- Holds an encoder's lamp and circuit board in line with a code disc on a motor's shaft. Allow for 100 °C.
- Datum: its seat on the rear bracket, z = 0, rearward positive; angles seen from the rear, from the right, 90° up.
- Bracket: bore 28.01 mm, with a circlip from z = -2.1 inward. Two M2.5 screws at radius 20.5 mm, at 0 and 180°. The base must turn 3° each way for phasing.
- Shaft: a 14 mm hub turns in the middle; the code disc, 30 mm across, starts at z = 7.7.
- Lamp: 4.7 mm can, 4.4 mm high, flange 5.4 mm, two leads 2.54 mm apart; at radius 12.5 mm, 315°, shining rearward.
- Board: underside at z = 10.1, 1.6 mm thick. Three 2.2 x 9.5 mm tapping screws at radius 19 mm, at 30, 150 and 270°. Locating holes of 1.56 mm at the same radius, at 200 and 340°.
- 20,000 a year.

Lamp and receiver must stay aligned while the motor heats up, so one moulding places both. PPS with 40 % glass creeps little at 100 °C.

A 2 mm plate, 46 mm across, sits on the bracket. Its 27.94 mm spigot turns in the bore with 0.07 mm of play and is skimmed after moulding, since it centres the optics. At 1.8 mm long it stays 0.3 mm off the circlip. Two curved slots give the 3° of phasing.

Three 5 mm posts carry the board and clear the code disc by 1.5 mm. Their screw holes narrow from 2.0 to 1.82 mm. That is wide for a 2.2 mm screw, because glass-filled PPS hardly stretches and would split. Two pegs of 1.5 mm locate the board, so its screws only clamp.

The lamp sits at z = 2.6 in a collar, which leaves 0.7 mm between its lens and the disc. Two grooves lead its wires outward.

The model, in CadQuery:

```python
"""Encoder base. z = 0 on the bracket's hub; sizes that end in _Z are measured from the motor's mounting face instead. It turns a little on its spigot, in the bracket's bore; two pegs locate the board."""

import math
import cadquery as cq

LEAD_IN = 0.3
MOULD_PLAY = 0.15  # round the lamp's flange, in its moulded seat
REAR_BEARING = (12, 28, 8)  # 6001
REAR_BEARING_Z = 88
WAVE_WASHER_Z = REAR_BEARING_Z + REAR_BEARING[2]
WAVE_WASHER = (21, 27, 0.4, 0.9)  # bore, outside, sheet, working height; its 90 N outweigh the shaft's 74 N of thrust
SHIM = (20, 28, 0.5)  # DIN 988, picked to set the working height
CIRCLIP = (1.2, 2.9, 4.8, 2, 5.4)  # DIN 472 28: thickness, width, lugs, plier holes, gap
CIRCLIP_GROOVE = (29.4, 1.3, 2.1)  # diameter, width, bore behind it
CIRCLIP_Z = WAVE_WASHER_Z + WAVE_WASHER[3] + SHIM[2]  # its front face, which takes the bearing's preload, and stops a pushed shaft after 0.5, short of the receiver
BASE_Z = CIRCLIP_Z + CIRCLIP[0] + CIRCLIP_GROOVE[2]  # the encoder base's seat
BASE_SCREW_R = 20.5
BASE_SCREW_ANGLES = (0, 180)
BASE_SCREW = (2.5, 6)
BASE = (16, 46, 2)  # bore, outside, thickness
BASE_SPIGOT = (24, 1.8)  # bore, length; it stays clear of the circlip
BASE_PLAY = 0.06  # round the spigot and the board's pegs
BASE_TURN = 3  # each way in its slots, to phase the encoder
PEG_ANGLES = (200, 340)
BOARD_PEG = (1.5, 1.9, 3)  # diameter, height, its post's diameter
POST_R = 19
POST_ANGLES = (30, 150, 270)
POST_D = 5
POST_HOLE = 2  # at its mouth; a wide pilot, since the glass-filled post hardly stretches
TRACK_R = 12.5
LAMP_ANGLE = 315
LAMP_FLANGE = (5.4, 0.4)
LAMP_LEAD = (0.45, 2.54, 1.1, 5)  # diameter, pitch, drop and reach of its two bent leads
LAMP_SEAT = 2.6  # over the base's underside
LEAD_GROOVE = (1.3, 1.6)  # width and depth, one for each lead
LAMP_BOSS_D = 7.5
BOARD_Z = 110.8
CLEARANCE_HOLE = {2: 2.2, 2.5: 2.7, 3: 3.4}


def polar(radius, angle):
    return radius * math.cos(math.radians(angle)), radius * math.sin(math.radians(angle))


def circle_of(radius, angles, z=0):
    return [(*polar(radius, angle), z) for angle in angles]


def cones(points, bottom_r, top_r, height):
    """Upright cones that stand on the points."""
    cone = cq.Solid.makeCone(bottom_r, top_r, height)
    return cq.Workplane("XY").pushPoints(points).eachpoint(lambda loc: cone.moved(loc))


(bore, outside, thick), (spigot_bore, spigot), (peg, peg_h, peg_post) = BASE, BASE_SPIGOT, BOARD_PEG
seat, top = (REAR_BEARING[1] - BASE_PLAY) / 2, BOARD_Z - BASE_Z

base = (
    cq.Workplane("XZ")
    .polyline([(bore / 2, 0), (spigot_bore / 2, 0), (spigot_bore / 2, -spigot), (seat - LEAD_IN, -spigot), (seat, LEAD_IN - spigot), (seat, 0), (outside / 2, 0), (outside / 2, thick), (bore / 2, thick)])
    .close()
    .revolve(360, (0, 0), (0, 1))
    .union(cones(circle_of(POST_R, POST_ANGLES, thick), POST_D / 2, POST_D / 2 - 0.15, top - thick))
    .union(cones(circle_of(POST_R, PEG_ANGLES, thick), peg_post / 2, peg_post / 2 - 0.15, top - thick))
)
base = (
    base.edges("%CIRCLE")
    .filter(lambda edge: abs(edge.Center().z - thick) < 0.01 and edge.radius() < POST_D)
    .fillet(0.6)
)

pegs = cq.Workplane("XY", origin=(0, 0, top)).pushPoints(circle_of(POST_R, PEG_ANGLES)).circle(peg / 2).extrude(peg_h)
base = base.union(pegs).faces(">Z").edges().chamfer(LEAD_IN)

hole_depth = top - 1.2
base = base.cut(cones(circle_of(POST_R, POST_ANGLES, top - hole_depth), POST_HOLE / 2 - 0.09, POST_HOLE / 2, hole_depth))

# the lamp's seat and collar, with a groove for each lead
lamp = cq.Plane(origin=(*polar(TRACK_R, LAMP_ANGLE), LAMP_SEAT), xDir=(*polar(1, LAMP_ANGLE), 0), normal=(0, 0, 1))
boss = cq.Workplane(lamp).workplane(offset=thick - LAMP_SEAT).circle(LAMP_BOSS_D / 2).extrude(LAMP_SEAT - thick + 2.4)
pocket = cq.Workplane(lamp).circle((LAMP_FLANGE[0] + MOULD_PLAY) / 2).extrude(2.4)
grooves = (
    cq.Workplane(lamp)
    .workplane(offset=-LEAD_GROOVE[1])
    .pushPoints([(-LEAD_GROOVE[0] / 2, side * LAMP_LEAD[1] / 2) for side in (1, -1)])
    .box(outside / 2, LEAD_GROOVE[0], top, centered=(False, True, False))
)
base = base.union(boss).cut(pocket).cut(grooves)

slot_r = CLEARANCE_HOLE[BASE_SCREW[0]] / 2
inner, outer = BASE_SCREW_R - slot_r, BASE_SCREW_R + slot_r
for angle in BASE_SCREW_ANGLES:
    start, end = angle - BASE_TURN, angle + BASE_TURN
    slot = (
        cq.Workplane("XY")
        .moveTo(*polar(inner, start))
        .threePointArc(polar(inner, angle), polar(inner, end))
        .tangentArcPoint(polar(outer, end), relative=False)
        .threePointArc(polar(outer, angle), polar(outer, start))
        .tangentArcPoint(polar(inner, start), relative=False)
        .close()
        .extrude(thick)
    )
    base = base.cut(slot)

result = base
```
